- Carries all the connections at the back of a robot's foot.
- Datum: the plate's centre, seen from outside; x across, y up.
- The foot's face runs from y = -66 to +63. It is 184 mm wide at the bottom and narrows to 178 mm at the top. Its opening runs from x = -70 to +70 and y = -50 to +48. Four M5 threads stand at x = ±79, y = ±44.
- Two rectangular sockets at (±50, 2): bodies 34 x 64 mm behind the face, flanges 43 x 93 mm, four M4 screws each at ±16 and ±41.5 from the socket's centre.
- Weld cable socket, M25 x 1.5, at (0, -26).
- Gas fitting, M12 x 1, at (0, 14).
- Someone may drag a plugged cable: allow 200 N.
- Dust and spatter near the floor.
- Make 200 a year.

A flat plate lets all four connections be mounted and serviced from outside. Aluminium 5052 at 6.35 mm doesn't rust by the floor and is thick enough to tap, so no nuts have to be held inside the foot. The M4 screws get 6 mm of thread.

The plate is 176 x 126 mm with 6 mm corners. It covers the opening all round and stays within the foot's face. It is laser cut, then drilled and tapped, and painted black.

Each rectangular socket has a window of 35 x 66 mm, 1 to 2 mm over its body. The weld socket and the gas fitting screw into the plate between them. The weld thread keeps 20 mm of plate to each window, so a dragged cable pulls on solid metal. Four 5.5 mm holes at the corners clear the sockets' flanges.

The part in FreeCAD (millimetres):

```python
"""Socket plate, drawn in its place on the foot: z is up from the foot's underside, and the plate faces -x.

The brief's datum lies at (-290.35, 0, 66), in the outer face. Its x runs along -y here, and its y along z.
"""

import FreeCAD as App
import Part
from FreeCAD import Vector

CLEARANCE = {3: 3.4, 4: 4.5, 5: 5.5, 6: 6.6, 8: 9, 10: 11, 12: 13.5, 16: 18}


def grid(xs, ys):
    return [(x, y) for x in xs for y in ys]


T6 = 6.35
SOCKET_THREAD = 25
FOOT_BOX_X = -284
SOCKET_PLATE = App.Placement(
    Vector(FOOT_BOX_X - T6, 0, 66),
    App.Rotation(Vector(0, -1, 0), Vector(0, 0, 1), Vector(-1, 0, 0), "ZXY"),
)
SOCKET_PLATE_SCREWS = grid((-79, 79), (-44, 44))
BASE_SOCKETS = [(x, 2) for x in (-50, 50)]
BASE_SOCKET_SCREWS = grid((-16, 16), (-41.5, 41.5))  # size 10B bulkhead housing
WELD_INLET, GAS_INLET = (0, -26), (0, 14)


def centred(w, h, r, at=(0, 0)):
    """A block through the plate's thickness, its corners rounded by r."""
    block = Part.makeBox(w, h, T6, Vector(at[0] - w / 2, at[1] - h / 2, -T6))
    return block.makeFillet(r, [e for e in block.Edges if e.BoundBox.ZLength > T6 / 2])


def bores(d, spots):
    return [Part.makeCylinder(d / 2, T6, Vector(x, y, -T6)) for x, y in spots]


plate = centred(176, 126, 6)

# Clearance holes
cuts = bores(CLEARANCE[5], SOCKET_PLATE_SCREWS)
for x, y in BASE_SOCKETS:
    cuts.append(centred(35, 66, 2, (x, y)))
    cuts += bores(4, [(x + dx, y + dy) for dx, dy in BASE_SOCKET_SCREWS])
cuts += bores(SOCKET_THREAD, [WELD_INLET])
cuts += bores(12, [GAS_INLET])

result = plate.cut(cuts).transformed(SOCKET_PLATE.toMatrix())
Part.show(result)
```
